Tub for the electronics on a left thigh bar. Datum: knee axis on the bar's outer face; x up, y forward, z outward, in mm.

- Bar: M3 threads at (94, 9), (94, 31), (211, −11), (211, 14). Strain gauges at x 58 to 86 must feel the bar's load alone, and none from you; leads rise at (66, 22).
- On the bar: heat block 28 × 42 at (114, 7), resistor 21 × 16 at (196, 0), sensor 8 × 4 at (196, −12.5). Resistor and driver need air, away from the leg.
- Board: underside z 7, M3 screws at (132 ± 52, 7 ± 21).
- Capacitor: Ø18 × 40, from (100, 50, 13) along x.
- Cover: meets you at z 18; M3 screws at (66, −4), (92, 44), (170, 44), (222, −13), (222, 16).
- Cable relief: 10 mm neck at (238, 0, 12).
- Knee drum: Ø96.
- At full bend a bar edge lies from (44, −20) to (94, −79), z −1, and the corner of the shin bracket on it at (68, −47.5), z −1 to 4: keep 25 mm off both.

200 a year; no tooling money.

A handed tub with this many features and no tool budget is sintered in PA12, with 2 mm walls, then smoothed and painted.

The floor lies on the bar and is screwed down at x 94 and 211 only. Both places are beyond the gauges, so the tub cannot stiffen the bar around them unless it also touches the knee drum, which is fixed to the bar. It stands 1 mm clear of the drum. Heat block, resistor and sensor stand in floor openings 1 mm larger than themselves, and touch metal directly.

The walls are widest where the cover meets them and lean in by 1.5° below. The rear wall is scooped to a radius of 25.4 mm round the bar's edge at full bend, and the knee end is cut back round the drum to a radius of 49 mm over its whole height, which leaves 1 mm for the scatter of sintering and for paint. A cut that tapers from 48.2 mm at the bar to 47.4 mm at the cover would have 47.8 mm at z 8, where the drum has 47.9 mm, and the tub would carry load past the gauges. The cover is screwed to the tub, and its own drawing puts it 0.3 mm off the drum. It needs the same 1 mm, which is asked of its designer.

Bosses of 7 mm take melted-in M3 inserts. The five for the cover rise 1 mm above the joint, so that one of them can locate it. Two saddles carry the capacitor. Two groups of six slots, 7 × 2 mm, vent the rear wall beside driver and resistor. The cable's relief drops into an open notch at the top.

The part in CadQuery (millimetres):

```python
"""Left thigh housing. The bar's outer face is at z = 13 here, so each z is 13 more than in the brief."""

import math
import cadquery as cq

KNEE_RANGE = 130
CLEAR = {2.5: 2.9, 3: 3.4, 4: 4.5, 5: 5.5}
WALL, DRAFT, PIN_DRAFT, BOSS_D = 2, 1, 0.6, 7
FINGER_ROOM = 25  # ISO 13854: what closes behind the knee leaves so much at full bend
DRUM_D = 96
THIGH_BAR_Z1 = 13
NECK_Y = 22
LEAD_SLOT_X = 66
LEAD_SLOT = (22, 8)
SHANK_BAR_W = 42
KNUCKLE = 12
LINK_END = -121
HOUSING_ROWS = [(28, -23, 30, 47), (46, -22, 33, 47), (74, -22, 66, 46), (166, -22, 63, 44), (230, -21, 28, 41), (238, -15, 21, 38)]  # 25 clear of the shin bracket at full bend
HOUSING_FRONT_R, HOUSING_REAR_R, HOUSING_SPLIT_Z, HOUSING_LEAN = 11, 5, 31, 1.5
RIDGE_SEAMS, RIDGE_SEAM_W, RIDGE_Z, RIDGE_DEPTH = (98, 140), 1.2, 29.5, 0.8
RIDGE_POCKETS = [(50, 60, 12, 14, 1), (79, 89, 18, 18, 4.5), (150, 174, 20, 12, 2)]  # from x, to x, the widths there, and the corners' radius
HOUSING_VENT, HOUSING_VENT_X, HOUSING_VENT_Z, HOUSING_VENT_PITCH, HOUSING_VENTS = (7, 2), (114, 202), 25, 4.5, 6  # in the rear wall, at bridge and brake resistor
LID_SCREWS, LID_HOLE_DEPTH = [(66, -4), (92, 44), (170, 44), (222, -13), (222, 16)], 8
HOUSING_SCREWS = [(94, 9), (94, 31), (211, -11), (211, 14)]  # all beyond the gauges, and uneven, so that a housing fits only its own leg's bar
DRIVER_X = 132
DRIVER_Y = 7
DRIVER_Z = 20
DRIVER_HOLES = [(x, y) for x in (-52, 52) for y in (-21, 21)]
HEAT_BLOCK = (28, 42, 6)
HEAT_BLOCK_X = 114
BRAKE_RESISTOR = (21, 16, 5)
BRAKE_RESISTOR_X = 196
BAR_THERMISTOR, BAR_THERMISTOR_AT = (8, 4, 3), (BRAKE_RESISTOR_X, -12.5)  # beside it, on the bar's hottest spot
CAPACITOR, CAPACITOR_AT = (18, 40), (100, 50, 26)
CABLE_Z = 25
RELIEF_HOLE = 10
NOTCH_LEAN = 4


def cable_notch(x, rise):
    """The notch that a strain relief is laid in. The wall's outside is at x, and the rim is so far above the cable."""
    half = RELIEF_HOLE / 2
    mouth = half + rise * math.tan(math.radians(NOTCH_LEAN))
    return (
        cq.Workplane("YZ", origin=(x - WALL - 1, 0, CABLE_Z))
        .moveTo(-half, 0)
        .threePointArc((0, -half), (half, 0))
        .lineTo(mouth, rise)
        .lineTo(-mouth, rise)
        .close()
        .extrude(WALL + 2)
    )


def boss(d, height):
    """A drafted boss that ends on z = 0."""
    return cq.Solid.makeCone(d / 2 + height * math.tan(math.radians(DRAFT)), d / 2, height, cq.Vector(0, 0, -height))


def cored(depth, d=4):
    """The hole for an insert, slightly narrower toward its floor; its mouth is on z = 0."""
    return cq.Solid.makeCone(d / 2 - depth * math.tan(math.radians(PIN_DRAFT)), d / 2, depth, cq.Vector(0, 0, -depth))


def lean(z):
    """How far the thigh housing's walls lean in at z, from their widest line on the split."""
    return abs(z - HOUSING_SPLIT_Z) * math.tan(math.radians(HOUSING_LEAN))


def housing_body(inset=0.0):
    """The thigh housing's outer body, or the same so far inside it."""
    wires, end = [], HOUSING_ROWS[-1][0] - inset
    for k, (x, rear, front, outer) in enumerate(HOUSING_ROWS):
        near = [HOUSING_ROWS[n] for n in (max(k - 1, 0), k, min(k + 1, len(HOUSING_ROWS) - 1))]
        steep = max(abs(b[2] - a[2]) / (b[0] - a[0]) for a, b in zip(near, near[1:]) if a != b)
        y0, y1, z0, z1 = rear + inset, front - inset * math.hypot(1, steep), THIGH_BAR_Z1 + inset, outer - inset
        at = x - inset * (k == 0)
        points = [(y0 + lean(z0), z0), (y1 - lean(z0), z0), (y1, HOUSING_SPLIT_Z), (y1 - lean(z1), z1), (y0 + lean(z1), z1), (y0, HOUSING_SPLIT_Z)]
        face = cq.Face.makeFromWires(cq.Wire.makePolygon([cq.Vector(at, y, z) for y, z in points], close=True))
        for y, z, radius in ((y1, z0, HOUSING_FRONT_R), (y1, z1, min(HOUSING_FRONT_R, outer - HOUSING_SPLIT_Z - 1)), (y0, z0, HOUSING_REAR_R), (y0, z1, HOUSING_REAR_R)):
            corner = cq.Vector(at, y, z)
            vertex = min(face.Vertices(), key=lambda v: (v.Center() - corner).Length)
            face = face.fillet2D(radius - inset, [vertex])
        wires.append(face.outerWire())
    ends = (
        cq.Workplane("XZ")
        .polyline([(0, 0), (end - 0.1 - lean(0), 0), (end - 0.1, HOUSING_SPLIT_Z), (end - 0.1 - lean(60), 60), (0, 60)])
        .close()
        .extrude(100, both=True)
    )
    return cq.Workplane(obj=cq.Solid.makeLoft(wires, True)).intersect(ends)


def finger_room(grow=0.0):
    """What the housing keeps clear round the shank bar's rear edge at full bend, from the drum outward"""
    radius, start = FINGER_ROOM + 0.4 + grow, math.sqrt((DRUM_D / 2) ** 2 - (SHANK_BAR_W / 2) ** 2)
    diagonal = radius * math.sqrt(0.5)
    return (
        cq.Workplane("XZ")
        .moveTo(-start, -radius)
        .lineTo(LINK_END, -radius)
        .lineTo(LINK_END, 0)
        .lineTo(radius - start, 0)
        .threePointArc((diagonal - start, -diagonal), (-start, -radius))
        .close()
        .revolve(360, (0, 0, 0), (1, 0, 0))
        .translate((0, -SHANK_BAR_W / 2, KNUCKLE))
        .rotate((0, 0, 0), (0, 0, 1), KNEE_RANGE)
    )


def housing_skin():
    """The tub as a hollow body, with the ridge's seams and pockets."""
    marks = (
        cq.Workplane("XY", origin=(0, 0, RIDGE_Z))
        .pushPoints([(x, HOUSING_ROWS[2][2]) for x in RIDGE_SEAMS])
        .box(RIDGE_SEAM_W, 24, 50)
    )
    for x0, x1, w0, w1, corner in RIDGE_POCKETS:
        low, high = (x0, RIDGE_Z - w0 / 2), (x1, RIDGE_Z - w1 / 2)
        outline = (
            cq.Sketch()
            .polygon([low, high, (x1, RIDGE_Z + w1 / 2), (x0, RIDGE_Z + w0 / 2), low])
            .vertices()
            .fillet(corner)
        )
        marks = marks.union(cq.Workplane("XZ", origin=(0, HOUSING_ROWS[0][2], 0)).placeSketch(outline).extrude(-50))
    marks = marks.cut(housing_body(RIDGE_DEPTH))
    drum = cq.Workplane("XY").circle(DRUM_D / 2 + 1).extrude(HOUSING_SPLIT_Z + 1)
    return (
        housing_body()
        .cut(housing_body(WALL).cut(finger_room(WALL)))
        .cut(drum)  # room for scatter and paint: a touch here would carry load past the gauges
        .cut(marks)
        .intersect(cq.Workplane("XY").box(800, 300, HOUSING_SPLIT_Z, centered=(True, True, False)))
    )


BOSS_TOP = HOUSING_SPLIT_Z + 1  # the tub's bosses stand in sockets of the cover


def make_left_thigh_housing():
    floor = THIGH_BAR_Z1 + WALL
    part = housing_skin()
    for spots, top in ((LID_SCREWS, BOSS_TOP), ([(DRIVER_X + x, DRIVER_Y + y) for x, y in DRIVER_HOLES], DRIVER_Z)):
        for x, y in spots:
            part = part.union(cq.Workplane(obj=boss(BOSS_D, top - floor + 0.5)).translate((x, y, top)))
            part = part.cut(cq.Workplane(obj=cored(min(top - floor, LID_HOLE_DEPTH))).translate((x, y, top)))
    part = part.cut(finger_room())

    x, y, z = CAPACITOR_AT
    saddles = (  # saddles for the capacitor
        cq.Workplane("XY", origin=(0, 0, floor - 0.5))
        .pushPoints([(x + dx, y) for dx in (10, 30)])
        .rect(1.8, 10)
        .extrude(z - floor - 6, taper=DRAFT)
    )
    capacitor = cq.Workplane("YZ", origin=CAPACITOR_AT).circle(CAPACITOR[0] / 2 + 0.05).extrude(CAPACITOR[1])
    part = part.union(saddles).cut(capacitor)

    below = cq.Workplane("XY", origin=(0, 0, THIGH_BAR_Z1 - 1))
    part = part.cut(below.pushPoints(HOUSING_SCREWS).circle(CLEAR[3] / 2).extrude(WALL + 2))
    for size, spot in ((HEAT_BLOCK, (HEAT_BLOCK_X, DRIVER_Y)), (BRAKE_RESISTOR, (BRAKE_RESISTOR_X, 0)), (BAR_THERMISTOR, BAR_THERMISTOR_AT)):
        part = part.cut(below.pushPoints([spot]).rect(size[0] + 1, size[1] + 1).extrude(WALL + 2).edges("|Z").fillet(1.5))
    part = part.cut(below.pushPoints([(LEAD_SLOT_X, NECK_Y)]).slot2D(*LEAD_SLOT).extrude(WALL + 2))

    for x in HOUSING_VENT_X:
        part = part.cut(
            cq.Workplane("XZ", origin=(x, HOUSING_ROWS[2][1] - 1, HOUSING_VENT_Z))
            .rarray(HOUSING_VENT_PITCH, 1, HOUSING_VENTS, 1)
            .slot2D(*HOUSING_VENT, 90)
            .extrude(-WALL - 2.5)
        )
    return part.cut(cable_notch(HOUSING_ROWS[-1][0], HOUSING_SPLIT_Z - CABLE_Z))


result = make_left_thigh_housing()
```
